A soft lithium cell needs a hard tray before a child can handle it and slide it into a toy drone. Millimetres; x from the middle, y backward from the tray's nose, z up from the bay's floor.
- Bay: 19.8 wide at the floor, 20.0 at z 7.1; front wall at y -0.2. The tray enters nose first.
- Cell: 17 x 35 x 8, y 5.0 to 40.0.
- Protection board: 17.2 wide, 1.2 thick, 8.8 high, y 2.6 to 3.8; it must not press on the cell.
- Socket: 5.4 x 2.1, lower corners cut by 0.7, centred at z 8.85; it sticks out 3 in front.
- Lid: permanently joined, underside at z 9.9, 41.5 long. Under it a pointed ridge, 0.45 wide and 0.35 high, follows the middle of the tray's rim and melts in the joining; tongues just inside the walls reach down to z 9.0.
- Load: 4.4 N from the 15 g module in a knock.
- Indoor use; the maker's moulds have no slides.
- 200,000 a year.

The lid is joined for good, so I choose ABS, which welds well by ultrasound, and give the tray a plain rim 0.9 mm wide at z 9.8. The remaining 0.1 mm is the melted seam.

Width is tight: 17 mm of cell in a 19.8 mm bay. Walls of 0.9 mm on a 19.3 mm base leave about 0.25 mm beside the cell and again beside the tray. The sides lean out by 0.7 degrees toward the rim, so the tray leaves its mould straight and follows the bay's own slope.

Ribs inside hold the protection board from both sides and keep it off the cell; two more stop the cell at the rear. The socket lies in a notch that is open at the rim, so the wired pack drops in from above, and the cut corners are matched in the wall. The nose has 2.2 mm corners and a 1.2 mm chamfer below, to find the bay.

The part in FreeCAD (millimetres):

```python
"""Battery case. The brief's y 0, the tray's nose, lies at y -15.2 here, and its z 0, the bay's floor, at z -14.2."""

import math
import FreeCAD as App
import Part
from FreeCAD import Vector

FIT = 0.1  # a moulding's tolerance
WALL = 0.8
DRAFT = 0.7
BODY_REAR = 26.3
BAY_H = 15
CASE_W, CASE_FRONT, CASE_WALL = 19.3, -15.2, 0.9
CASE_BOTTOM, CASE_TOP = WALL - BAY_H, -3.4
WELD_T = 0.1
LID_Z = CASE_TOP - CASE_WALL
CASE_RIM = LID_Z - WELD_T
CASE_CORNER, NOSE_CORNER, NOSE_CHAMFER = 1.2, 2.2, 1.2
CELL_L = 35
CELL_FRONT = -10.2
GUARD_T = 1.2
GUARD_BACK = -11.4
CASE_RIB_AT, CASE_RIB_DOWN = 6, 1.5
SOCKET_W = 5.4
SOCKET_H = 2.1
SOCKET_KEY = 0.7
PIN_Z = LID_Z - SOCKET_H / 2


def lean(height, angle=DRAFT):
    return height * math.tan(math.radians(angle))


def key_outline(grow=0):
    """The section of the battery's socket: its two lower corners are cut off."""
    x, z = SOCKET_W / 2 + grow, SOCKET_H / 2 + grow
    key = SOCKET_KEY + 0.6 * grow
    points = [(-x + key, -z), (x - key, -z), (x, -z + key), (x, z), (-x, z), (-x, -z + key), (-x + key, -z)]
    return Part.Face(Part.makePolygon([Vector(px, 0, pz) for px, pz in points]))


def case_outline(z, inset=0, drawn_in=0):
    """The case's outline at height z; drawn_in is what the draft takes off each side there."""
    x = CASE_W / 2 + lean(CASE_RIM - CASE_BOTTOM) - inset - drawn_in
    front, rear = CASE_FRONT + inset + drawn_in, BODY_REAR - inset - drawn_in
    nose = NOSE_CORNER - inset - drawn_in
    corner = max(CASE_CORNER - inset, 0.5) - drawn_in
    # centre, radius and start angle of each corner, counterclockwise
    corners = [
        (x - nose, front + nose, nose, 270),
        (x - corner, rear - corner, corner, 0),
        (-x + corner, rear - corner, corner, 90),
        (-x + nose, front + nose, nose, 180),
    ]
    arcs = []
    for cx, cy, r, start in corners:
        angles = [math.radians(start + turn) for turn in (0, 45, 90)]
        arcs.append([Vector(cx + r * math.cos(a), cy + r * math.sin(a), z) for a in angles])
    edges = []
    for i, arc in enumerate(arcs):
        edges.append(Part.Arc(*arc).toShape())
        edges.append(Part.LineSegment(arc[2], arcs[(i + 1) % 4][0]).toShape())
    return Part.Wire(edges)


def drafted_block(floor, inset, radius):
    """The outline drawn down from the rim to the floor, with its lower edges rounded."""
    block = Part.makeLoft(
        [case_outline(floor, inset, lean(CASE_RIM - floor)), case_outline(CASE_RIM, inset)], True, True
    )
    return block.makeFillet(radius, [e for e in block.Edges if abs(e.CenterOfMass.z - floor) < 1e-3])


def nose_wedge(front, floor, size):
    """A chamfer across the case's lower front edge."""
    points = [(front - 1, floor - 1), (front + size + 1, floor - 1), (front - 1, floor + size + 1), (front - 1, floor - 1)]
    profile = Part.Face(Part.makePolygon([Vector(-CASE_W, y, z) for y, z in points]))
    return profile.extrude(Vector(2 * CASE_W, 0, 0))


def case_rib(x, y, width, length):
    """A rib centred on x, y that widens towards the pocket's floor."""
    top, floor = CASE_RIM - CASE_RIB_DOWN, CASE_BOTTOM + CASE_WALL
    wires = []
    for z, grow in ((floor, lean(top - floor, 0.5)), (top, 0)):
        dx, dy = width / 2 + grow, length / 2 + grow
        corners = [(-dx, -dy), (dx, -dy), (dx, dy), (-dx, dy), (-dx, -dy)]
        wires.append(Part.makePolygon([Vector(x + px, y + py, z) for px, py in corners]))
    return Part.makeLoft(wires, True, True)


def case_room():
    """The cell's pocket, less the ribs that hold cell and protection board and keep them apart."""
    wedge = nose_wedge(CASE_FRONT + CASE_WALL, CASE_BOTTOM + CASE_WALL, NOSE_CHAMFER - 0.6 * CASE_WALL)
    room = drafted_block(CASE_BOTTOM + CASE_WALL, CASE_WALL, CASE_WALL / 4).cut(wedge)
    ribs = []
    for way in (1, -1):
        ribs.append(case_rib(way * CASE_RIB_AT, GUARD_BACK - GUARD_T - FIT - 4 / 2, WALL, 4))
        ribs.append(case_rib(way * (CASE_RIB_AT + 1.5), (GUARD_BACK + CELL_FRONT) / 2, 5, WALL))
        ribs.append(case_rib(way * CASE_RIB_AT, CELL_FRONT + CELL_L + 2 * FIT + 4 / 2, WALL, 4))
    return room.cut(ribs)


def socket_notch():
    """The socket looks out through the front wall."""
    key = key_outline(FIT / 2).translated(Vector(0, CASE_FRONT - 1.5, PIN_Z))
    return key.extrude(Vector(0, 2 * 1.5, 0))


room, notch = case_room(), socket_notch()
wedge = nose_wedge(CASE_FRONT, CASE_BOTTOM, NOSE_CHAMFER)
case = drafted_block(CASE_BOTTOM, 0, 0.5)
case = case.cut(wedge).cut(room).cut(notch)

result = case.removeSplitter()
Part.show(result)
```
